A steering cylinder's support rod passes through an outboard's tilt tube. End play between the tube and the cylinder's arms must be taken up on the boat, and this part does it.

- Tube: 7/8-14 UNF outside thread; between 9 and 12 mm of it will be engaged.
- Rod: 15.875 mm, sliding and turning freely through this part.
- End away from the tube: spacer rings 33 mm across, or the arm's own flat ring, 22.8 to 34 mm across, push on it with up to 4.4 kN.
- Adjusted with a hook spanner that has a 5 mm pin, then locked against turning with a hand tool.
- No more than 21 mm long and 40 mm across.
- Salt water, with grease renewed each season.
- 2,000 a year.

I turn the collar from 6061-T6 bar and anodise it black. It is 34.5 mm across, which backs nearly all of the arm's ring and leaves 6.1 mm of wall outside the tube's thread.

One end is a 3 mm wall with a 16.2 mm hole for the rod. Even if the load had to shear through that wall, 4.4 kN on π × 22.6 × 3 mm is only 21 MPa. Next to it, a relief 22.6 mm across gives the threading tool room to stop. About 12 mm of thread remains in the 18.5 mm length.

For locking, an M6 screw goes in from the side, centred 5.5 mm from the open end. With 9 mm of tube engaged, the whole screw tip lands on the tube. A separate blind hole, 5.2 mm across and 3 mm deep, is meant for the hook spanner. At 5 mm across it would have no clearance for the 5 mm pin, and the anodising narrows it a little more.

The model, in build123d:

```python
"""Adjusting collar."""

import math
from build123d import *

POINT = math.tan(math.radians(31))  # slope of a drill point
SLIP_D = 16.2  # hole for the support rod
COLLAR_D, COLLAR_L, COLLAR_WALL = 34.5, 18.5, 3
TUBE_THREAD = 22.225
TUBE_RELIEF = (22.6, 3.15)
HOOK_AT, HOOK_D, HOOK_DEPTH = 11, 5.2, 3  # for a hook spanner with a 5 mm pin
GRUB_AT = 13
GRUB = 6
GRUB_ANGLE = 140
UP = (Align.CENTER, Align.CENTER, Align.MIN)


def turned(*profile):
    """A body of revolution about z, from (diameter, z) points."""
    with BuildPart() as body:
        with BuildSketch(Plane.XZ):
            Polygon(*[(d / 2, z) for d, z in profile], align=None)
        revolve(axis=Axis.Z)
    return body.part


def ring(outside, inside, start, width):
    return turned((inside, start), (outside, start), (outside, start + width), (inside, start + width))


def drilled(d, depth):
    """What a drill takes out, from z = 0 downward."""
    return turned((0, 0), (d, 0), (d, -depth), (0, -depth - POINT * d / 2))


with BuildPart() as collar:
    Cylinder(COLLAR_D / 2, COLLAR_L, align=UP)
    chamfer(collar.edges().filter_by(GeomType.CIRCLE), 0.5)
    with Locations((0, 0, COLLAR_L)):
        CounterBoreHole(SLIP_D / 2, TUBE_THREAD / 2, COLLAR_L - COLLAR_WALL)
    add(ring(TUBE_RELIEF[0], SLIP_D, COLLAR_WALL, TUBE_RELIEF[1]), mode=Mode.SUBTRACT)
    with Locations(Location((COLLAR_D / 2, 0, HOOK_AT), (0, 90, 0))):
        add(drilled(HOOK_D, HOOK_DEPTH), mode=Mode.SUBTRACT)
    with Locations(Rot(0, 0, GRUB_ANGLE) * Location((COLLAR_D / 2, 0, GRUB_AT), (0, 90, 0))):
        Hole(GRUB / 2, COLLAR_D / 2)

result = collar.part
```
